- A thin curved end panel needs a firm upper edge, to hold its shape and to take the screws of the cover above it.
- Panel: 1.5 mm steel. Inside it follows R498.5 about the vehicle's centre, then 2 mm flats, then R98.5 corners, then 30 mm of straight side at each end.
- Cover: 2 mm sheet lying level on the panel's top edge. Four of its M5 screws lie on R486, at ±14° and ±42° from straight ahead. Their 6.6 mm holes allow for welding errors.
- Room: a push button's nut behind the panel reaches up to 12 mm below the top edge.
- The cover comes off often for service, so the threads must last.
- Needed: 400 a year.

A flat strip cut to the curve needs no bending, and it forces the thin panel to the right shape as it is welded in. So the rim is laser-cut from 5 mm S235 plate, 23 mm wide, and follows the arc, both corners and the straight ends. It stops 1 mm short of the panel's ends.

The thickness comes from the screws: M5 has a pitch of 0.8 mm, so 5 mm holds six turns, enough for repeated use without separate nuts. It also leaves 7 mm above the push button's nut.

The screw circle lies 12.5 mm in from the panel's inner face and 10.5 mm from the rim's free edge, so each thread has steel all round. The holes are drilled and tapped in a jig after welding, because the weld pulls the strip. The rim is coated together with the panel.

The model, in build123d:

```python
"""Top rim. Origin on the vehicle's upright axis, +x straight ahead; z = 0 is the underside, 5 below the panel's top edge."""

import math
from build123d import *

BODY_R, BODY_W, CORNER_R = 500, 750, 100
SHELL_T = 1.5
SEAM_X = 260
ROLL_FLAT = 2  # straight land between the two rolled radii
END_ANGLE = math.asin((BODY_W / 2 - CORNER_R) / math.hypot(BODY_R - CORNER_R, ROLL_FLAT)) - math.atan2(ROLL_FLAT, BODY_R - CORNER_R)
ARC_END = BODY_R * END_ANGLE  # lengths along the shell count from the middle of an end
CORNER_END = ARC_END + ROLL_FLAT + CORNER_R * (math.pi / 2 - END_ANGLE)
RIM_W = 23
RIM_T = 5
RIM_SCREW_R = BODY_R - 14
TOP_RIM_ANGLES = (-42, -14, 14, 42)
UP = (0, 0, 1)


def polar(r, angle):
    return (r * math.cos(math.radians(angle)), r * math.sin(math.radians(angle)))


def through(points, d):
    """Holes along z through the part being built."""
    with Locations(*points):
        Cylinder(d / 2, 2 * BODY_R, mode=Mode.SUBTRACT)


def on_shell(s, z=0, inset=0):
    """The plane on the front end's outside at length s from its middle: x along the shell, y up, z outward."""
    run, side = abs(s), math.copysign(1, s)
    angle = min(run, ARC_END) / BODY_R
    point = Vector(*polar(BODY_R, math.degrees(angle)))
    point += Vector(-math.sin(angle), math.cos(angle)) * min(max(run - ARC_END, 0), ROLL_FLAT)
    centre = point - Vector(*polar(CORNER_R, math.degrees(angle)))
    angle += max(min(run, CORNER_END) - ARC_END - ROLL_FLAT, 0) / CORNER_R
    point = centre + Vector(*polar(CORNER_R - inset, math.degrees(angle))) - Vector(max(run - CORNER_END, 0), 0)
    return Plane((point.X, side * point.Y, z), x_dir=(-side * math.sin(angle), math.cos(angle), 0),
        z_dir=(math.cos(angle), side * math.sin(angle), 0))


def band(s0, s1, outer, inner):
    """Plan of a strip along the shell from s0 to s1, between two insets."""
    breaks = [side * s for s in (ARC_END, ARC_END + ROLL_FLAT, CORNER_END) for side in (-1, 1)]
    stations = sorted([s0, s1, *(s for s in breaks if s0 < s < s1)])
    edges = [Edge.make_line(on_shell(s, 0, outer).origin, on_shell(s, 0, inner).origin) for s in (s0, s1)]
    for inset in (outer, inner):
        for a, b in zip(stations, stations[1:]):
            points = [on_shell(s, 0, inset).origin for s in (a, (a + b) / 2, b)]
            straight = (on_shell(a).z_dir - on_shell(b).z_dir).length < 1e-6
            edges.append(Edge.make_line(points[0], points[2]) if straight else Edge.make_three_point_arc(*points))
    return Face(Wire(edges))


SEAM_S = CORNER_END + on_shell(CORNER_END).origin.X - SEAM_X
TOP_RIM_HOLES = [polar(RIM_SCREW_R, a) for a in TOP_RIM_ANGLES]

with BuildPart() as rim:
    extrude(band(1 - SEAM_S, SEAM_S - 1, SHELL_T, SHELL_T + RIM_W), RIM_T, dir=UP)
    through(TOP_RIM_HOLES, 5)

result = rim.part
```
